- The output-side half of the cover for a motor drive on an ankle therapy machine; patients touch it, and staff wipe it.
- Datum: the output axis at the gear case's front face; x along the motor, z outward.
- The case has M3 threads at (0, ±47) and (-47, 0), and lobes reaching 52.5 mm from the axis. Toward the motor, the case and the spur gears' housing on it reach x = 55 and y = 53.5, up to z = 0. Round the axis and the bosses, the case's nose stands up to z = 14.5.
- Two 11 mm bosses at (21, ±17.5) and a 20 mm spacer on the axis pass through the cover.
- On one of the two drives in a machine, a fixed arm lies across those bosses at z = 19.
- Motor: 32 mm across, axis at y = 21.8, z = -14.5, ending at x = 139.
- A separate band closes the seam between the halves; its web meets this cover's rim at z = -16.5. The band's three cable pads, 14 mm wide and reaching up to z = -12.1, lie in the rim at 221.5, -48.5 and -22 degrees from x. Screws join the halves at (63.5, 0), seat at z = -22.5, and from behind at (146.5, 32), z = -11.5.
- It carries no drive load, only knocks.
- 300 a year.

At 300 a year a simple two-plate mould is worth its price, and ABS gives a smooth, tough skin to wipe. Everything then has to draw one way, so the walls and screw wells have draft.

The wall is 2.5 mm. The round head grows from 54 mm radius at its face to about 58 at the seam, which clears the case's lobes. A lower arm, tangent to the head, covers the motor with half a millimetre to spare. The face ends at z = 18.5, just under the fixed arm, which hides the sprue's mark where it is fitted.

Three hollow pillars stand on the gear case, so the screws clamp 2 mm of plastic against metal and their heads lie deep inside. A fourth pillar reaches past the seam to the other half. Near the motor's end, a boss takes the screw from behind. It runs up to 0.1 mm under the outer face, and so meets the sloping roof all round. If it ended only 1 mm into the flat part of the roof, it would stop up to 1.3 mm short of the slope on its motor side, and that gap couldn't draw. The face has a 24 mm hole for the spacer and two of 11.6 mm for the bosses.

The part in FreeCAD (millimetres):

```python
"""Front shell. z = 0 is its outer face, 18.5 above the gear case's front face."""

import math
import FreeCAD as App
import Part
from FreeCAD import Vector

SHELL_WALL, SEAM_Z, WEB_T, BAND_W, BAND_T = 2.5, -36, 2, 12, 1.3
HEAD_R, HEAD_FACE_R, HEAD_EDGE = 58.5, 54, 3.5
NOSE_Z, NOSE_TIP, NOSE_R, NOSE_ROOT, NOSE_EDGE, NOSE_STEP = -14, (127, 29.2), 29, (30, -16), 8, (142, 5)
NOSE_BLEND, BLEND_RUN_OUT = 5, 55  # the cove between motor arm and head, and the slant of its ends
SHELL_SCREWS = [(0, 47), (-47, 0), (0, -47)]
NOSE_SCREW, NOSE_SEAT = (63.5, 0), -41
TIP_SCREW, TIP_SEAT = (146.5, 32), -30
PORT_ANGLES = (221.5, -48.5, -22)
PORT_T = 4
COLLAR_D = 20
CASE_Z = -18.5
BOSS_D = 11
CASE_BOSSES = [(21, -17.5), (21, 17.5)]
DRAFT = 1
SLOPE = math.tan(math.radians(DRAFT))
CLEARANCE = {3: 3.4, 4: 4.5, 5: 5.5, 6: 6.6, 8: 9}
O = Vector(0, 0, 0)
Z = Vector(0, 0, 1)


def rounded(points, corner, r):
    """The face in the XZ plane through points (x, z), with one corner rounded."""
    points = [Vector(x, 0, z) for x, z in points]
    p = points[corner]
    u = (points[corner - 1] - p).normalize()
    v = (points[corner + 1] - p).normalize()
    half = u.getAngle(v) / 2
    start, end = p + u * (r / math.tan(half)), p + v * (r / math.tan(half))
    middle = p + (u + v).normalize() * (r / math.sin(half) - r)
    arc = Part.Arc(start, middle, end).toShape()
    rest = Part.makePolygon([end, *points[corner + 1:], *points[:corner], start])
    return Part.Face(Part.Wire([arc, *rest.Edges]))


def nose_outline(inset, z):
    """The motor arm, tangent to the head."""
    tip_x, tip_y = NOSE_TIP
    root_x, root_y = NOSE_ROOT
    top = tip_y + NOSE_R
    # three circles that all touch the line y = top, and their outer tangents
    circles = [(0, tip_y, NOSE_R),
               (root_x, (top + root_y) / 2, (top - root_y) / 2),
               (tip_x, tip_y, NOSE_R)]
    angles = [90]
    for (ax, ay, _), (bx, by, _) in zip(circles, circles[1:]):
        angles.append(270 + 2 * math.degrees(math.atan2(by - ay, bx - ax)))
    angles.append(450)
    arcs = [Part.makeCircle(r - inset, Vector(x, y, z), Z, a, b)
            for (x, y, r), a, b in zip(circles, angles, angles[1:])]
    edges = []
    for arc, following in zip(arcs, arcs[1:] + arcs[:1]):
        edges += [arc, Part.makeLine(arc.valueAt(arc.LastParameter), following.valueAt(following.FirstParameter))]
    return Part.Wire(edges)


def nose_prism(inset, z, height, taper):
    """The motor arm's outline, extruded upwards with a taper."""
    shrink = height * math.tan(math.radians(taper))
    return Part.makeLoft([nose_outline(inset, z), nose_outline(inset + shrink, z + height)], True, True)


def drive_skin(inset):
    """The front half of the housing, or with inset the room inside it."""
    lip = SEAM_Z + BAND_W / 2
    face, face_r = -inset, HEAD_FACE_R - inset
    roof = NOSE_Z - inset

    nose = nose_prism(inset, SEAM_Z, roof - SEAM_Z, DRAFT)
    nose = nose.makeFillet(NOSE_EDGE - inset, [e for e in nose.Edges if e.CenterOfMass.z > roof - 0.01])
    x, drop = NOSE_STEP[0] - inset / 2, NOSE_STEP[1]
    step = rounded([(x - 1, roof + 1), (x + drop, roof - drop), (x + 30, roof - drop), (x + 30, roof + 1)],
                   1, 3 + inset)
    nose = nose.cut(step.extrude(Vector(0, 2 * HEAD_R, 0)))

    lip_r = HEAD_R - inset - SLOPE * BAND_W / 2
    foot = (face_r + (lip_r - face_r) * (roof - face) / (lip - face), roof)
    section = rounded([(0, face), (face_r, face), foot, (foot[0] + 2 * NOSE_BLEND, roof), (foot[0], lip), (0, lip)],
                      2, NOSE_BLEND + inset)
    run_out = nose_prism(NOSE_EDGE + 1, roof, NOSE_BLEND + inset, BLEND_RUN_OUT)
    cove = section.revolve(O, Z, 360).common(run_out)

    section = rounded([(0, face), (face_r, face), (lip_r, lip), (HEAD_R - inset, SEAM_Z), (0, SEAM_Z)],
                      1, HEAD_EDGE - inset)
    return section.revolve(O, Z, 360).fuse([nose, cove]).removeSplitter()


def tapered(d, length, base):
    """A boss or hole with draft, d across at its base and wider above."""
    return Part.makeCone(d / 2, d / 2 + SLOPE * length, length, base)


SEAT_FLOOR = 2
SCREW_WELLS = [*[Vector(*p, CASE_Z) for p in SHELL_SCREWS], Vector(*NOSE_SCREW, NOSE_SEAT)]


def screw_wells():
    return [tapered(6.2, 30, well + Z * SEAT_FLOOR) for well in SCREW_WELLS]


def port_notches():
    """The band's pads lie in these notches of the rim."""
    half, depth = BAND_W / 2 + 1.4, BAND_W / 2 - 0.3
    thickness = 2 * PORT_T + 4
    x = HEAD_R + BAND_T + 0.2 - thickness / 2
    corners = [Vector(x, -half, SEAM_Z), Vector(x, half, SEAM_Z),
               Vector(x, half - 0.2, SEAM_Z + depth), Vector(x, 0.2 - half, SEAM_Z + depth)]
    notch = Part.Face(Part.makePolygon(corners + corners[:1])).extrude(Vector(thickness, 0, 0))
    return [notch.rotated(O, Z, angle) for angle in PORT_ANGLES]


def drive_shell():
    """A shell, with pillars that stand on the gear case and sink its screws, and a boss for the other shell's screw in the motor arm."""
    shell = drive_skin(0).cut(drive_skin(SHELL_WALL))
    shell = shell.cut(Part.makeBox(400, 400, 10 + WEB_T / 2, Vector(-200, -200, SEAM_Z - 10)))
    shell = shell.cut(port_notches())

    roofs = [0] * len(SHELL_SCREWS) + [NOSE_Z]
    pillars = [tapered(9.4, roof - well.z - 1.5, well) for well, roof in zip(SCREW_WELLS, roofs)]
    shell = shell.fuse(pillars).removeSplitter()
    for well in SCREW_WELLS:
        shell = shell.cut(Part.makeCylinder(CLEARANCE[3] / 2, 2 * SEAT_FLOOR, well))
    shell = shell.cut(screw_wells())

    boss = Vector(*TIP_SCREW, TIP_SEAT)
    height = NOSE_Z - NOSE_STEP[1] - TIP_SEAT - SHELL_WALL
    # far enough into the roof to leave no gap under its slope
    shell = shell.fuse(tapered(5.8, height + SHELL_WALL - 0.1, boss)).removeSplitter()
    return shell.cut(Part.makeCylinder(1.15, height - 0.2, boss))


shell = drive_shell()
shell = shell.cut(Part.makeCylinder(COLLAR_D / 2 + 2, 4 * SHELL_WALL, Vector(0, 0, -2 * SHELL_WALL)))
for x, y in CASE_BOSSES:
    shell = shell.cut(Part.makeCylinder(BOSS_D / 2 + 0.3, 4 * SHELL_WALL, Vector(x, y, -2 * SHELL_WALL)))

result = shell.removeSplitter()
Part.show(result)
```
